This is the oil-tight body of a right-angle gearbox that bolts to a machine from below, above, the end or the output side; 4,000 a year, 250 Nm output, dusty halls, and a weight one person can lift. From the middle of the output axis (x to the motor, y to the far side, z up) it holds an 80 x 16 bearing at y -48 to -64 with shim, circlip and an 80 x 8 seal ending at -76, and two 52 x 16 tapered cups, backs at x 86.5 and 100.5, on an axis at z -26. The far side takes a 128 spigot cover with eight M6 on 143 (12° either side of each quarter), seated at y 57; the end at x 147 takes a 126 x 171 cover with M6 at (y, z) ±36, ±78.5; ±55, 47; ±55, -23 and 6 mm dowels at -18, 78.5 and 18, -78.5, while a 200 motor flange centred at z 12 must not reach below the feet. M12 x 1.5 ports in the far side, faced at y 70, take the oil level plug and the breather at (x, z) 117, -5 and 117, 47; the end cover's drain lies at y 0, z -74.5.

The weight calls for aluminium, and the enclosed shape for sand cores, so I choose gravity die casting in A356-T6 with 5 mm walls and 1.2° draft. The flange's lower edge lies at 12 - 100 = -88, so the feet stand 88 mm below the output axis.

The tapered cups sit in an inner boss of 64 mm diameter, either side of a solid shoulder 14 mm wide and 44 mm in bore. Their seats are 51.96 mm: 0.04 mm tight, because aluminium outgrows the steel by about 0.034 mm over a 60 K rise.

The 128 mm far bore takes the cover's spigot. The 161 mm recess for the cover's ears ends at x 80.5 and is cut down to y 57, while the oil room widens to y 58 toward the motor. Widened from x 82 on, it would leave only 1.5 mm of wall near z 0, where a pore or a shifted core would leak, so it widens from x 85.5 on, which gives 5 mm. Pads 10 to 11 mm thick carry 11 mm holes for M10 bolts, six below, six above and four in the end. Below and above, only four bolts fit at a time: the holes at x 64.5 and 80 are 15.5 mm apart, too close for two 16 mm heads, so each pair takes one bolt. Pockets in the sides give the bolts room. The output side has four M8 threads, 16 mm deep, on 130 mm round a 105 mm raised disc.

CAD program (build123d, mm):

```python
"""Housing."""

from functools import cache
from math import cos, radians, sin, tan
from build123d import *

WALL, DRAFT, STOCK, BLEND = 5, 1.2, 1.5, 3
P7 = -0.04
SHIM_T = 0.5
LEAD_ANGLE, BORE_LEAD, SHAFT_LEAD = 30, 1.2, 3.2  # lead-ins for seals and bearings, DIN 3760
OUT_BEARING = (50, 80, 16)
TAPER_BEARING = (25, 52, 19.25)
OUT_CLIP = (69.5, 83.5, 2.5)
BORE_CLIP_PLAY = 0.15
HEIGHT, BODY, SIDE, END = 88, 85, 63, 147
CORNER, TOP_PAD_X, END_PAD_Z, MID_PAD_X = 10, -46, 48, (49, 94)
FOOT_D, FOOT_X, FOOT_Y, FOOT_Z, FOOT_T = 11, (-62, 64.5, 80), 49, 64, 10
OCTAGON_X, OCTAGON = 113, ((SIDE, 61), (47, 85.5))
POCKET_Z = (44, HEIGHT - FOOT_T)
POCKETS = ((-39, -77, 16, 16), (41, 103, 15, 24))  # near x, far x, cut corner, floor y
RIB_X, RIB_W, RIB_H, RIBS = 50, 6, 2, ((31, 118), (17.5, 139), (-9, 139), (-22.5, 108))  # z, far x
FACE_Y, FACE_D, LOBE_D, LOBE_W, LOBE_R = 73, 130, 159, (48, 40), 5.5
DISC_Y, DISC_D, FACE_PCD, FACE_TAP = 76, 105, 130, 16
RIM_X, RIM_W, HUB_R, SPOT_R, SPOT_Y, REAR_Y, REAR_X = 126, 14, 47, 9, 49, 37, 85.5  # inner walls; REAR_X is a wall clear of the ears' recess
PLUG_D = 12
PLUG_L = 12
PLUG_SEAT_D = 20
PLUG_X, PLUG_Y, LEVEL_Z, VENT_Z, DRAIN_Z = 117, SIDE - WALL + PLUG_L, -5, 47, -74.5
DRILL_PAST = 3  # drilled depth beyond a thread or a reamed seat
SEAT_Y = 64
BEARING_Y = SEAT_Y - OUT_BEARING[2]
OUT_CLIP_Y = SEAT_Y + SHIM_T
OUT_SEAT = (OUT_BEARING[1], BEARING_Y - 2, DISC_Y)
OUT_GROOVE = (OUT_CLIP[1], OUT_CLIP_Y - BORE_CLIP_PLAY, OUT_CLIP_Y + OUT_CLIP[2])
COVER_BORE = 128
EAR_SEAT_D = 161
EAR_Y = FACE_Y - FACE_TAP
EAR_PCD, EAR_ANGLE, M6_TAP = 143, 12, 14
EAR_HOLES = [(EAR_PCD / 2 * cos(radians(a + s)), EAR_PCD / 2 * sin(radians(a + s)))
             for a in range(0, 360, 90) for s in (-EAR_ANGLE, EAR_ANGLE)]
CENTRES = 38
INPUT_Z = 12
OFFSET = CENTRES - INPUT_Z
BOSS_R = 32
BOSS_X = (68, 119)
BOSS_SHOULDER_D = 44
CUP_X = (86.5, 100.5)  # the cups are pressed in from both ends, against a solid shoulder
CUP_SEAT_D, CUP_WAY_D = TAPER_BEARING[1] + P7, 55
BOSS_SEATS = [(CUP_SEAT_D, BOSS_X[0], CUP_X[0]), (BOSS_SHOULDER_D, *CUP_X), (CUP_SEAT_D, CUP_X[1], BOSS_X[1])]
COVER_HOLES = [(s * y, z) for y, z in ((36, 78.5), (55, INPUT_Z + 35), (55, INPUT_Z - 35), (36, -78.5)) for s in (-1, 1)]
DOWELS, DOWEL = [(-18, 78.5), (18, -78.5)], (6, 16)
REAR = Plane((0, 0, 0), x_dir=(1, 0, 0), z_dir=(0, 1, 0))


def contour(steps, edge=0.5, bore=False, leads=()):
    """(r, z) along steps of (diameter, from, to), with a chamfer on each edge that stands out, and lead-ins at the ends 0 or -1."""
    way, points = -1 if bore else 1, []
    for i, (d, z0, z1) in enumerate(steps):
        a, b = (min(edge, max(way * (d - steps[k][0]) / 2, 0)) if 0 <= k < len(steps) else edge for k in (i - 1, i + 1))
        points += [(d / 2 - way * a, z0), (d / 2, z0 + a), (d / 2, z1 - b), (d / 2 - way * b, z1)]
    for end in leads:
        inward, lead = -1 if end else 1, BORE_LEAD if bore else SHAFT_LEAD
        r, z = steps[end][0] / 2, points[end][1]
        points[end], points[end + inward] = (r - way * lead * tan(radians(LEAD_ANGLE)), z), (r, z + inward * lead)
    return list(dict.fromkeys(points))


def turned(points):
    """The solid between a contour and the Z axis."""
    with BuildPart() as body:
        with BuildSketch(Plane.XZ):
            Polygon((0, points[0][1]), *points, (0, points[-1][1]), align=None)
        revolve(axis=Axis.Z)
    return body.part


def ring(bore, outside, width, z=0, edge=0):
    with BuildPart() as body:
        with BuildSketch(Plane.XY.offset(z)):
            Circle(outside / 2)
            Circle(bore / 2, mode=Mode.SUBTRACT)
        extrude(amount=width)
        if edge:
            chamfer(body.edges().filter_by(GeomType.CIRCLE), edge)
    return body.part


def blind_hole(d, core, depth):
    """A tapped or reamed hole down from z = 0, with its drilled run-on."""
    return turned([(core / 2, -depth - DRILL_PAST), (core / 2, -depth), (d / 2, -depth), (d / 2, 0)])


def lead_in(d):
    """The chamfer for a seal, down from a bore's mouth on z = 0."""
    return turned([(d / 2, -BORE_LEAD), (d / 2 + BORE_LEAD * tan(radians(LEAD_ANGLE)), 0)])


def octagon(corners, inset=0):
    (a, b), (c, d) = corners
    with BuildSketch() as shape:
        Polygon((a, b), (c, d), (-c, d), (-a, b), (-a, -b), (-c, -d), (c, -d), (a, -b), align=None)
        if inset:
            offset(amount=-inset)
            fillet(shape.vertices(), 2 * BLEND)
    return shape.sketch


def oil_window(inset):
    """The opening in the motor end, with a gutter from the sump floor to the drain"""
    with BuildSketch() as shape:
        add(octagon(OCTAGON, inset))
        with Locations((0, DRAIN_Z + RIM_W / 2)):
            SlotCenterToCenter(RIM_W, PLUG_D + 0.5, rotation=90)
    return shape.sketch


def output_seat():
    with BuildPart() as seat:
        add(turned(contour([OUT_SEAT], 0, bore=True, leads=[-1])))
        add(turned(contour([OUT_GROOVE], 0)))
    return seat.part


def lobed_face(d, widths):
    with BuildSketch() as shape:
        Rectangle(2 * LOBE_D, widths[0])
        Rectangle(widths[1], 2 * LOBE_D)
        Circle(LOBE_D / 2, mode=Mode.INTERSECT)
        Circle(d / 2)
        fillet([v for v in shape.vertices() if abs(v.Y) > 1], LOBE_R)
    return shape.sketch


def reliefs(grow=0):
    """The bolt pockets of the near side; grown by a wall, they are what bulges inside."""
    low, high = POCKET_Z[0], POCKET_Z[1] + 3 * grow
    with BuildPart() as cuts:
        for near, far, corner, floor in POCKETS:
            way, far = (1, far) if far > 0 else (-1, far - 3 * grow)
            with BuildSketch(Plane.XZ.offset(SIDE)) as mouth:
                Polygon((near, high), (near, low + corner), (near + way * corner, low), (far, low), (far, high), align=None)
                fillet(mouth.vertices(), BLEND + 1)  # rounded corners
                if grow:
                    offset(amount=grow)
            extrude(amount=SIDE - floor + grow, dir=(0, 1, 0), taper=DRAFT)
            fillet(cuts.edges(Select.LAST).group_by(Axis.Y)[-1], 2 + grow)
        mirror(about=Plane.XY)
    return cuts.part


def cut_corners(grow=0):
    (y0, z0), (y1, z1) = OCTAGON
    with BuildPart() as cuts:
        with BuildSketch(Plane.YZ.rotated((0, 0, -DRAFT)).offset(OCTAGON_X + 1 - grow)):
            Polygon((y1 - 2 * y0, 2 * z0 - z1), (y0 - 2 * y1, 2 * z1 - z0), (y1 - 2 * y0, 2 * z1 - z0), align=None)
            if grow:
                offset(amount=grow)
        extrude(amount=END, dir=(1, 0, 0))
        mirror(about=Plane.XY)
    return cuts.part


def pinion_boss():
    return Pos(0, 0, -OFFSET) * (Plane.YZ * turned([(BOSS_R, x) for x in BOSS_X]))


@cache
def housing_skin():
    """The outside of the raw casting, drafted from the mid-plane, with stock on pads and faces."""
    pad, cut = HEIGHT + STOCK, HEIGHT - CORNER - STOCK
    with BuildPart() as skin:
        with BuildSketch(Plane.XZ):
            Polygon((END + STOCK, 0), (END + STOCK, BODY), (MID_PAD_X[1], BODY), (MID_PAD_X[1], pad), (MID_PAD_X[0], pad),
                    (MID_PAD_X[0], BODY), (TOP_PAD_X, BODY), (TOP_PAD_X, pad), (-cut, pad), (-pad, cut), (-pad, END_PAD_Z),
                    (-BODY, END_PAD_Z), (-BODY, 0), align=None)
            mirror(about=Plane.XZ)
        extrude(amount=SIDE)
        draft(skin.faces() - skin.faces().filter_by(Axis.Y), Plane.XZ.offset(SIDE), DRAFT)
        add([reliefs(), cut_corners()], mode=Mode.SUBTRACT)
        add(pinion_boss())
        mirror(about=Plane.XZ)
        with BuildSketch(Plane.XZ.offset(SIDE)):
            add(lobed_face(FACE_D, LOBE_W))
        extrude(amount=FACE_Y + STOCK - SIDE, taper=DRAFT)
        fillet(skin.edges(Select.LAST).group_by(Axis.Y)[-1], BLEND)
        with BuildSketch(Plane.XZ.offset(FACE_Y)):
            Circle(DISC_D / 2 + STOCK)
        extrude(amount=DISC_Y + STOCK - FACE_Y, taper=DRAFT)
        for plane, way in ((Plane.XZ, 1), (REAR, -1)):
            with BuildSketch(plane.offset(SIDE)):
                for z, far in RIBS:
                    with Locations((RIB_X, way * z)):
                        Rectangle(far - RIB_X, RIB_W, align=(Align.MIN, Align.CENTER))
            extrude(amount=RIB_H, taper=45)
        with BuildSketch(REAR.offset(SIDE)):  # plug bosses
            with Locations((PLUG_X, -LEVEL_Z), (PLUG_X, -VENT_Z)):
                Circle(PLUG_SEAT_D / 2)
        extrude(amount=PLUG_Y + STOCK - SIDE, taper=DRAFT)
    return skin.part


def room_half(side):
    inner = BODY - WALL + 1
    with BuildPart() as room:
        with BuildSketch(Plane.XZ):
            with Locations((-inner, 0)):
                RectangleRounded(inner + RIM_X + 1, 2 * inner, 2 * BLEND, align=(Align.MIN, Align.CENTER))
        extrude(amount=side, taper=DRAFT)
        add(reliefs(WALL), mode=Mode.SUBTRACT)
        add(cut_corners(WALL + 1), mode=Mode.SUBTRACT)
        fillet(room.edges().group_by(Axis.Y)[0], BLEND)
    return room.part


@cache
def housing_room():
    # The oil room with its three cored openings
    side = SIDE - WALL
    near = room_half(side)
    with BuildPart() as room:
        add(near)
        split(bisect_by=Plane.YZ.offset(REAR_X))
        add(room_half(REAR_Y))  # the wall is thick round the cover's bore
        mirror(about=Plane.XZ, mode=Mode.REPLACE)
        add(near)
        with BuildSketch(Plane.XZ.offset(side)) as bays:  # cored behind the lobed face
            Circle(FACE_D / 2 - WALL)
            Circle(HUB_R + 1, mode=Mode.SUBTRACT)
            with PolarLocations(0, 2, angular_range=180):
                Rectangle(FACE_D, 2 * SPOT_R + 2, mode=Mode.SUBTRACT)
            fillet(bays.vertices(), BLEND + 1)
        extrude(amount=FACE_Y - SIDE - 1, taper=DRAFT)
        fillet(room.edges().group_by(Axis.Y)[0], BLEND)
        with BuildSketch(Plane.XZ.offset(side)):  # bearing hub
            Circle(HUB_R)
        extrude(amount=OUT_SEAT[1] - side, taper=DRAFT, mode=Mode.SUBTRACT)
        with BuildSketch(Plane.XZ.offset(side)):  # bosses behind the face's threads
            SlotOverall(FACE_PCD + 2 * SPOT_R, 2 * SPOT_R)
            SlotOverall(FACE_PCD + 2 * SPOT_R, 2 * SPOT_R, rotation=90)
        extrude(amount=SPOT_Y - side, taper=DRAFT, mode=Mode.SUBTRACT)
        add(Plane.XZ * turned([(OUT_SEAT[0] / 2 - STOCK, y) for y in (OUT_SEAT[1] - 1, HEIGHT)]))
        add(REAR * turned([(COVER_BORE / 2 - STOCK, y) for y in (REAR_Y - 1, HEIGHT)]))
        with BuildSketch(Plane.YZ.offset(RIM_X - WALL)):
            add(oil_window(RIM_W))
        extrude(amount=END - RIM_X + 5 * WALL)
        add(pinion_boss(), mode=Mode.SUBTRACT)
        with Locations(Plane.YZ.shift_origin((0, 0, -OFFSET))):
            add(turned(contour([(CUP_WAY_D, 0, BOSS_X[0]), (CUP_SEAT_D - 2 * STOCK, *BOSS_X)], 0)))
            add(ring(BOSS_SHOULDER_D - 2 * STOCK, CUP_SEAT_D, CUP_X[1] - CUP_X[0] + 2 * STOCK, CUP_X[0] - STOCK), mode=Mode.SUBTRACT)
    return room.part


with BuildPart() as housing:
    add(housing_skin())
    add(housing_room(), mode=Mode.SUBTRACT)
    with Locations((-HEIGHT, -DISC_Y, 0)):  # pads, joint face, disc and plug seats
        Box(HEIGHT + END, DISC_Y + PLUG_Y, 2 * HEIGHT, align=(Align.MIN, Align.MIN, Align.CENTER), mode=Mode.INTERSECT)
    with Locations(Plane.XZ):
        add(ring(DISC_D, 2 * LOBE_D, WALL, FACE_Y), mode=Mode.SUBTRACT)
        add(output_seat(), mode=Mode.SUBTRACT)
    with Locations(Plane.XZ.offset(FACE_Y)), PolarLocations(FACE_PCD / 2, 4):
        add(blind_hole(8, 6.8, FACE_TAP), mode=Mode.SUBTRACT)
    with Locations(*[(x, s * FOOT_Y, t * HEIGHT) for x in FOOT_X for s in (-1, 1) for t in (-1, 1)]):
        Cylinder(FOOT_D / 2, 3 * FOOT_T, mode=Mode.SUBTRACT)
    with Locations(Plane.YZ.offset(-HEIGHT)), GridLocations(2 * FOOT_Y, 2 * FOOT_Z, 2, 2):
        Cylinder(FOOT_D / 2, 3 * FOOT_T, mode=Mode.SUBTRACT)
    # the far side and the motor end
    add(REAR * turned(contour([(COVER_BORE, REAR_Y - 1, EAR_Y), (EAR_SEAT_D, EAR_Y, FACE_Y)], 0)), mode=Mode.SUBTRACT)
    with Locations(REAR.offset(EAR_Y)), Locations(*EAR_HOLES):
        add(blind_hole(6, 5, M6_TAP), mode=Mode.SUBTRACT)
    add(REAR.offset(EAR_Y) * lead_in(COVER_BORE), mode=Mode.SUBTRACT)
    with Locations(REAR.offset(SIDE)), Locations((PLUG_X, -LEVEL_Z), (PLUG_X, -VENT_Z)):
        Cylinder(PLUG_D / 2, 3 * WALL, mode=Mode.SUBTRACT)
    with Locations(Plane.YZ.shift_origin((0, 0, -OFFSET))):
        add(turned(contour(BOSS_SEATS, 0, bore=True, leads=[0, -1])), mode=Mode.SUBTRACT)
    with Locations(Plane.YZ.offset(END)):
        with Locations(*COVER_HOLES):
            add(blind_hole(6, 5, M6_TAP), mode=Mode.SUBTRACT)
        with Locations(*DOWELS):
            add(blind_hole(DOWEL[0], DOWEL[0] - 0.2, DOWEL[1] / 2), mode=Mode.SUBTRACT)

result = housing.part
```
